The block that joins a suction cup to its swivel pin and its hose is still missing. We build 40 grippers a year with six cups each, so 240.

Use the pin's axis and the face on which the pin's 15 mm collar seats as datums. The pin is horizontal, with an M10 × 1.25 thread 14 mm long. The cup's axis is vertical, 23 mm beyond that face, and its shoulder sits 25 mm below the pin's axis. The cup has a hollow G1/4 stud 12 mm long, and in its shoulder an O-ring, in a groove 20.4 mm across outside, that needs a flat face. The hose comes to a G1/8 banjo fitting at the side, level with the pin: 5.5 mm of thread and a 14 mm sealing body.

Vacuum is 0.8 bar, and a leak weakens three cups at once. The cup pulls with up to 380 N.

Three threads meet in a small block, and the pin's must not open into the air passage, because a screw thread does not seal.

The pin's hole is milled 18 mm deep with a flat bottom, because a drill's point would break through, and tapped 16 mm. The 6 mm airway above the cup begins 20 mm from the same face, so 2 mm of solid metal separates them, and 1.7 mm is left beside the banjo's port. The airway rises from the cup's port and meets a 5 mm drilling from the banjo's port.

The block is 30 × 38 × 35 mm, milled from 6061. Its 30 mm width leaves almost 5 mm of flat face outside the O-ring's groove on each side. That face is cut in the same set-up as the G1/4 thread, so the cup's shoulder meets it squarely and the ring is squeezed evenly.

The G1/4 thread is 14.2 mm deep for the 12 mm stud, so the shoulder seats before the stud runs out of thread. The corners have a 6 mm radius, and the top edge a 1 mm chamfer.

The model, in CadQuery:

```python
"""Cup holder. The origin lies on the pin's axis, 25 mm in front of the face on which the pin's collar seats; Y runs along the pin into the block, and Z up."""

import math
import cadquery as cq

G18_D, G14_D, G14_CORE = 9.728, 13.157, 11.8  # ISO 228 G1/8 and G1/4
PORT_THREAD, PORT_DRILL, PORT_DEEP, AIRWAY = 7.4, 8.7, 9, 6
PIN_CORE = 8.8
HOLDER_W, HOLDER_Y0, HOLDER_Y1, HOLDER_TOP, HOLDER_FOOT, CUP_Y = 30, 25, 63, 10, -25, 48
PIN_TAP, PIN_DRILL, STUD_TAP, STUD_DRILL = 16, 18, 14.2, 16.5
X, Y, Z = cq.Vector(1, 0, 0), cq.Vector(0, 1, 0), cq.Vector(0, 0, 1)


def hole(plane, *steps, mouth=0.3, point=False):
    """A hole of (diameter, depth) steps along the plane's x, with a lead-in and the drill's point."""
    r = steps[0][0] / 2
    profile = [(0, 0), (0, r + mouth), (mouth, r)]
    start = mouth
    for d, depth in steps:
        if start != mouth:
            profile.append((start, d / 2))
        profile.append((depth, d / 2))
        start = depth
    tip = d / 2 / math.tan(math.radians(59)) if point else 0
    profile.append((depth + tip, 0))
    return cq.Workplane(plane).polyline(profile).close().revolve(360, (0, 0, 0), (1, 0, 0))


stud = hole(
    cq.Plane((0, CUP_Y, HOLDER_FOOT), Z, Y),
    (G14_D, STUD_TAP),
    (G14_CORE, STUD_DRILL),
    (AIRWAY, AIRWAY / 2 - HOLDER_FOOT),
    point=True,
)
port = hole(
    cq.Plane((HOLDER_W / 2, CUP_Y, 0), -X, Z),
    (G18_D, PORT_THREAD),
    (PORT_DRILL, PORT_DEEP),
    (AIRWAY - 1, HOLDER_W / 2),
)
pin = hole(cq.Plane((0, HOLDER_Y0, 0), Y, Z), (10, PIN_TAP), (PIN_CORE, PIN_DRILL))

holder = (
    cq.Workplane("XY", origin=(0, (HOLDER_Y0 + HOLDER_Y1) / 2, HOLDER_FOOT))
    .rect(HOLDER_W, HOLDER_Y1 - HOLDER_Y0)
    .extrude(HOLDER_TOP - HOLDER_FOOT)
    .edges("|Z")
    .fillet(6)
    .faces(">Z")
    .edges()
    .chamfer(1)
    .cut(stud)
    .cut(port)
    .cut(pin)
)

result = holder
```
